The control box of a syringe-driven toy has a front and a rear wall and needs a top that braces them. Children should also be able to watch the pistons move through it.

Datum: front wall's inner face and the box's middle.
- The rear wall's inner face is 62 mm back. Both walls are 3 mm thick and 120 mm wide.
- Each wall has slots 18.2 × 3.05 mm, lying flat, at ±46 mm.
- Clear barrels, 13.7 mm in diameter, lie lengthwise at −35, 0 and +35 mm, with their tops more than 5 mm below the lid.
- The black pistons are 7 mm long. Their front faces travel from 10 mm to between 51 and 59 mm back.

A thumb pushes the front wall with up to 45 N, and hands rest on the lid. Quantity: 1,500 a year.

Bracing comes first. The plate is 62 mm between shoulders, so it sets the walls' spacing, and 120 mm wide to match them. Two 18 mm tabs at each end are glued into the wall slots, so neither wall can lean by itself when a thumb pushes.

Three windows, 39 × 8 mm, lie over the barrels. They run from 11.5 to 50.5 mm behind the front wall and show a piston for most of its travel. The rear end of the travel, up to 9 mm of it, stays hidden. That is the price of a solid strip, 11.5 mm wide, at each end to carry the tabs. The 8 mm width is narrower than the barrel but shows the piston's edge clearly, and leaves 27 mm of board between windows for resting hands.

It is laser-cut from 3 mm MDF, which fits the slots and makes the windows in the same cut.

The part in CadQuery (millimetres):

```python
"""Lid. Origin at the middle of the plate; the front wall's inner face is at x = 31, the rear wall's at x = -31."""

import cadquery as cq

T = 3
BIG_TAB = 18
TAB_LEAD = 0.4
BOX_GAP = 62
BOX_W = 120
BOX_TAB_Y = 46
WINDOW_L, WINDOW_W = 39, 8
CONTROL_PITCH = 35
CONTROL_YS = (-CONTROL_PITCH, 0, CONTROL_PITCH)  # a window over each barrel


def tab(length):
    """Tab with a lead-in, from the middle of its root toward +x."""
    half = length / 2
    return (
        cq.Workplane("XY")
        .polyline([(0, -half), (T - TAB_LEAD, -half), (T, TAB_LEAD - half), (T, half - TAB_LEAD), (T - TAB_LEAD, half), (0, half)])
        .close()
        .extrude(T / 2, both=True)
    )


wall_tabs = [((x, y), angle) for x, angle in ((-BOX_GAP / 2, 180), (BOX_GAP / 2, 0)) for y in (-BOX_TAB_Y, BOX_TAB_Y)]
lid = (
    cq.Workplane("XY")
    .rect(BOX_GAP, BOX_W)
    .pushPoints([(0, y) for y in CONTROL_YS])
    .rect(WINDOW_L, WINDOW_W)
    .extrude(T / 2, both=True)
)
for (x, y), angle in wall_tabs:
    lid = lid.union(tab(BIG_TAB).rotate((0, 0, 0), (0, 0, 1), angle).translate((x, y, 0)))

result = lid
```
